- Anchors the cables that climb inside a robot's hollow sheet-steel mast, so they don't rattle or hang on their plugs.
- Datum: the mast's middle plane.
- Mast: 167 mm wide inside, 1.5 mm steel, open at the back until a cover goes on. The bars sit across it, 150 mm apart.
- From the bar's rear face to the cover: 24 mm.
- Three cables pass each bar: 4 mm at x -40, 5 mm at x 0, and 4 mm at x 45. Each must be replaceable on its own.
- Load: the cables' weight, with shocks from floor joints.
- The mast is powder-coated after welding.
- 2,000 a year.

The bar carries only grams, so its size comes from welding and from the cable ties. It is S235 like the mast, so it welds to the side walls, and 2 mm thick so that it doesn't burn away there. It is cut flat by laser, 167 mm long to touch both walls, which also sets it square.

Each cable has its own pair of slots, 3 x 7 mm, with 5 mm of steel between them. A tie passes through one slot, across the bar's front face and out through the other, and draws the cable against the rear face. Cutting one tie frees one cable and leaves the other two held.

The bar is 18 mm high, which leaves 5.5 mm of metal above and below each slot.

The part in FreeCAD (millimetres):

```python
"""Cable bar, drawn lying flat: x = 0 is the mast's middle plane, +y points up the mast, and the rear face, which takes the cables, lies at z = 0."""

import FreeCAD as App
import Part
from FreeCAD import Vector

SIDES = (1, -1)
SHEET_T = 2
PLATE_T = 3
MAST_W = 170
MAST_T = 1.5
CABLE_BAR_H = 18
TIE_SLOT, TIE_SPAN = (3, 7), 8
BAR_TIES = {"network": -40, "mast": 0, "camera": 45}


def windows(points, size, reach):
    """Openings of (width, height, corner radius) that reach to both sides of the XY plane."""
    width, height, radius = size
    window = Part.makeBox(width, height, 2 * reach, Vector(-width / 2, -height / 2, -reach))
    window = window.makeFillet(radius, [e for e in window.Edges if e.BoundBox.ZLength > reach])
    return [window.translated(p) for p in points]


def tie_bridges(points):
    """A pair of slots for a cable tie at each point."""
    step = Vector(TIE_SPAN / 2, 0, 0)
    return windows([p + step * side for p in points for side in SIDES], (*TIE_SLOT, 1), reach=PLATE_T)


length = MAST_W - 2 * MAST_T
part = Part.makeBox(length, CABLE_BAR_H, SHEET_T, Vector(-length / 2, -CABLE_BAR_H / 2, 0))
part = part.cut(tie_bridges([Vector(x, 0, 0) for x in BAR_TIES.values()]))

result = part
Part.show(result)
```
